- Cross beam at the front and rear of a spraying drone's frame. It ties two corner blocks together and carries equipment.
- Datum: middle of the beam's face against the blocks; x outward, y across, z up.
- Corner blocks: M8 threads at y ±131 and ±178, z 22 and −12; 8 mm dowels at the same y, z 5.
- Leads pass at z 5, y ±66 and ±102, in grommets for 30 mm holes.
- Rear only: battery socket, M5 at y ±38, z 20; its two leads, 20 mm holes at y ±14, z 6.
- A deck hangs at z −35, M4 at x 14, y ±45 and ±150. Cover posts stand at z 35, M4 at x 14, y ±128. Front antennas: M6 at x 15, y ±166.
- At the rear, a sealed case stands from x 25.5.
- Bending from the rotors: 363 N m in the vertical plane.
- Outdoors, sprayed and hosed; 800 a year.

The deck below and the posts above need two level faces 70 mm apart, and the blocks need an upright one. A channel gives all three and leaves its open side free for nuts and leads. I take 70 × 25 × 3 mm in 6063-T6, sawn to 376 mm; its flanges end 0.5 mm short of the case.

The weakest section is beside the inner bolts, where the web and upper flange are both drilled. About 5,080 mm³ of section modulus is left there, so 363 N m gives 71 MPa, against a yield of at least 170.

Both ends of the aircraft get the same drilling, so there is one part to stock; the front one simply leaves the socket's holes empty. The flange holes take self-clinching nuts, because 3 mm is thin for a thread. The dowel holes are reamed on the mill to a position of 0.04 mm, since they set the corners' places. Anodising follows.

The model, in CadQuery:

```python
"""End beam."""

import cadquery as cq

ARM_Z = 575
BEAM_X = 262
BEAM_H = 60
BEAM_TOP = ARM_Z + BEAM_H / 2
CORNER_L = 61
CHANNEL_X, CHANNEL_Y, CHANNEL_H, CHANNEL_W, CHANNEL_WALL = BEAM_X + CORNER_L, 188, 70, 25, 3
CHANNEL_SCREW_Y, CHANNEL_SCREW_Z, WINDOW_Y, WINDOW_D = (131, 178), 17, (66, 102), 30
SLIP = 0.03
BEAM_DOWEL = (8, 12)
CLINCH = {3: (4.2, 6.3, 1.5), 4: (5.4, 7.9, 2), 6: (8.7, 11, 4)}  # self-clinching nuts, by thread: hole, body, height
DECK_SCREW_X = 337
DECK_SCREW_Y = (45, 150)
HORN_AT = (338, 166)
SHORT_POST = (337, 128)
SOCKET_SCREW, SOCKET_LEAD = (38, 590), (14, 576)
FEED_SEAL = 20
SIDES = (-1, 1)


def drill(plane, offset, points, d):
    return cq.Workplane(plane).workplane(offset=offset).pushPoints(points).circle(d / 2).extrude(CHANNEL_WALL)


def channel_holes(beam):
    """Origin: the middle of the channel's back. Both ends of the aircraft take the same drilling."""
    mid, top = BEAM_TOP - CHANNEL_H / 2, CHANNEL_H / 2
    arm = ARM_Z - mid

    screws = [(j * y, arm + k * CHANNEL_SCREW_Z) for j in SIDES for y in CHANNEL_SCREW_Y for k in SIDES]
    windows = [(j * y, arm) for j in SIDES for y in WINDOW_Y]
    socket_screws = [(j * SOCKET_SCREW[0], SOCKET_SCREW[1] - mid) for j in SIDES]
    socket_leads = [(j * SOCKET_LEAD[0], SOCKET_LEAD[1] - mid) for j in SIDES]
    dowels = [(j * y, arm) for j in SIDES for y in CHANNEL_SCREW_Y]
    deck_screws = [(DECK_SCREW_X - CHANNEL_X, j * y) for j in SIDES for y in DECK_SCREW_Y]
    short_posts = [(SHORT_POST[0] - CHANNEL_X, j * SHORT_POST[1]) for j in SIDES]
    horns = [(HORN_AT[0] - CHANNEL_X, j * HORN_AT[1]) for j in SIDES]

    return (
        beam
        .cut(drill("YZ", 0, screws, 8.4))
        .cut(drill("YZ", 0, windows, WINDOW_D))
        .cut(drill("YZ", 0, socket_screws, 5.5))
        .cut(drill("YZ", 0, socket_leads, FEED_SEAL))
        .cut(drill("YZ", 0, dowels, BEAM_DOWEL[0] + SLIP))
        .cut(drill("XY", -top, deck_screws, CLINCH[4][0]))
        .cut(drill("XY", top - CHANNEL_WALL, short_posts, CLINCH[4][0]))
        .cut(drill("XY", top - CHANNEL_WALL, horns, CLINCH[6][0]))
    )


def make_end_beam():
    inside = cq.Workplane("XY", origin=(CHANNEL_WALL, 0, 0)).box(
        CHANNEL_W - CHANNEL_WALL, 2 * CHANNEL_Y, CHANNEL_H - 2 * CHANNEL_WALL, centered=(False, True, True)
    )
    beam = cq.Workplane("XY").box(CHANNEL_W, 2 * CHANNEL_Y, CHANNEL_H, centered=(False, True, True)).cut(inside)
    return channel_holes(beam)


result = make_end_beam()
```
